Each phase terminal of a transformer needs a conductor from its coil lead to the customer's wire lug.

Measure from the M6 bolt's centre on the front face of an insulating board.

- Board: 15 mm thick, edges 20 mm above and below, upper front edge bevelled 4 mm. The part must not turn on this one bolt.
- Lug: in front, on an M6 bolt 30 mm below. Its rib, 3 mm deep, hooks back under the part, with its top at 55 mm.
- Tap cable, on half the terminals: ring on an upright M6 stud 31 mm behind.
- Coil lead: aluminium, ending 50 mm behind, 25 mm above.
- Current: 36.1 A continuous, 1.0 kA for 2 s.
- Washers: 18 mm across.
- Terminals: 60 mm apart, 8 mm of air between live parts.
- Damp air, 40 °C.
- 6,000 a year; only hand-sized press tools.

A wire lug, a coil lead and, on half the terminals, a tap cable have to meet on one conductor that a single bolt holds. I bend a 25 x 5 mm strip into an L. Its tail lies on the board's upper edge, so the pad cannot turn when the nuts are tightened.

Aluminium 1350 conducts well and welds to the aluminium lead. Tin keeps oxide off the bolted contacts. The blank is only about 126 mm long, so a small press tool suits 6,000 a year.

The front leg ends 54.6 mm below the board bolt, 0.4 mm above the lug's rib. The 25 mm width holds the 18 mm washers. At a 6.4 mm hole the current density is 36.1/(18.6 x 5) = 0.39 A/mm2. The tail runs 50 mm back, which leaves 10 mm beyond the cable's washer for the weld. All six pads have the stud hole, so there is one part to stock.

CAD program (build123d, mm):

```python
"""Terminal pad."""

from build123d import *

PLATE = 3
BOARD_H = 40
STUD_HOLE = 6.4  # lug M6
PAD_W = 25
PAD_T = 5
PAD_TAIL = 50
LUG_DROP = 30
LINK_BACK = 31  # the tap cable's ring has a stud of its own, with no plastic in the grip
PAD_TOP = BOARD_H / 2 + PAD_T  # the tail lies on the board's edge, so the pad can't turn
LUG_L = 37
LUG_END = 9
LUG_RIB, RIB_PLAY = 3, 0.4  # the rib hooks under the pad's end, so the lug can't turn
LUG_MOUTH = LUG_END - LUG_L
PAD_DROP = LUG_DROP - LUG_MOUTH - LUG_RIB - RIB_PLAY


def pad_line(tail):
    return [(-PAD_T / 2, -PAD_DROP), (-PAD_T / 2, PAD_TOP - PAD_T / 2), (tail, PAD_TOP - PAD_T / 2)]


Y = Vector(0, 1, 0)
Z = Vector(0, 0, 1)
PAD_HOLES = [((0, 0, z), Y, STUD_HOLE) for z in (-LUG_DROP, 0)] + [((0, LINK_BACK, PAD_TOP), Z, STUD_HOLE)]


def facing(point, way):
    return Plane(point, z_dir=way).location


def folded(line, thickness, plane, length):
    """Sheet bent along a middle line, reaching equally far to both sides of the plane."""
    with BuildPart() as sheet:
        with BuildSketch(plane):
            with BuildLine():
                FilletPolyline(*line, radius=1.5 * thickness)
            trace(line_width=thickness)
        extrude(amount=length / 2, both=True)
    return sheet.part


def pierce(holes):
    """Cuts holes through one wall of the piece that is being built."""
    for point, way, d in holes:
        with Locations(facing(point, way)):
            Cylinder(d / 2, 4 * PLATE, mode=Mode.SUBTRACT)


tail = PAD_TAIL

with BuildPart() as pad:
    add(folded(pad_line(tail), PAD_T, Plane.YZ, PAD_W))
    pierce(PAD_HOLES)

result = pad.part
```
